- Covers the outside of a gripper's end plate and keeps the parts behind it from dropping out.
- Datum: x from the plate's rear edge, y from its middle, z outward from its outer face. The plate measures 36 x 30 mm.
- Two 4 mm guide rods end flush with the plate at x = 10.5 and 31.5, y = 0. They are loose endwise.
- At x = 21, y = 0 a 9 mm bearing stands 1.2 mm proud. It must float and not be clamped. Through it comes a turning screw end with a nut 5 mm across flats, which reaches z = 3.
- Fixings: M2 screws at x = 2.5, y = ±9, which go on through the plate, and M2.5 threads in the plate at x = 31, y = ±9.
- Load: the weight of rods and bearing, and up to 90 N from the two rods together, which the moving finger's bushes drag outward as a grip is released. The outside should have nothing that catches.
- Yearly need: five.

3 mm of 6061-T6 is enough. Even if all 90 N pressed midway between the two pairs of screws, which are 28.5 mm apart, the bending moment would be 90 x 28.5 / 4 = 641 N mm. Beside the wide end of the eye a section of 18 x 3 mm is left, with a modulus of 27 mm³, so the stress is 24 MPa, under a tenth of the yield strength of about 275 MPa. That thickness also brings the outer face level with the end of the turning screw, so nothing sticks out. The cover is milled to the plate's 36 x 30 mm outline.

- **Eye:** 8 mm, which clears the corners of the turning nut by about 1 mm.
- **Cone:** the eye opens to 12 mm on the inner side. Where the bearing's edge lies, the cone is 9.6 mm across, so it stands clear. The bearing can drop only 0.3 mm before the cone catches it.
- **Rods:** the cover is solid over both rod ends and so keeps them in.
- **Screws:** all four holes are countersunk from outside and leave the face flush.

The part in CadQuery (millimetres):

```python
"""End cover. Here z runs inward, against the brief's: the outer face lies on z = 0, and the face on the end plate on z = 3."""

import cadquery as cq

CLEARANCE = {2: 2.4, 2.5: 2.9, 3: 3.4, 4: 4.5, 5: 5.5}
SUNK_HEAD = {2: 3.8, 2.5: 4.7, 3: 5.5, 4: 8.4}  # ISO 7046
SUNK_RIM = 0.2


def sunk(size):
    """Diameters of the hole and of its countersink, and the countersink's angle."""
    return CLEARANCE[size], SUNK_HEAD[size] + 2 * SUNK_RIM, 90


BACK_T = 5
BACK_W = 30
BACK_SCREW = 9
SCREW_X = 21
BACK_SCREWS = [(BACK_T / 2, side * BACK_SCREW) for side in (1, -1)]
GRIPPER_DEPTH = 36
END_COVER_T = 3
END_SCREWS = [(31, side * BACK_SCREW) for side in (1, -1)]
END_COVER_EYE = (8, 12, 90)  # its cone stands clear of the bearing, and only keeps it from falling out


cover = (
    cq.Workplane("XY")
    .box(GRIPPER_DEPTH, BACK_W, END_COVER_T, centered=(False, True, False))
    .faces(">Z")
    .workplane(origin=(0, 0, 0))
    .pushPoints([(SCREW_X, 0)])
    .cskHole(*END_COVER_EYE)
    .faces("<Z")
    .workplane(origin=(0, 0, 0))
    .pushPoints(BACK_SCREWS)
    .cskHole(*sunk(2))
    .faces("<Z")
    .workplane(origin=(0, 0, 0))
    .pushPoints(END_SCREWS)
    .cskHole(*sunk(2.5))
)

result = cover
```
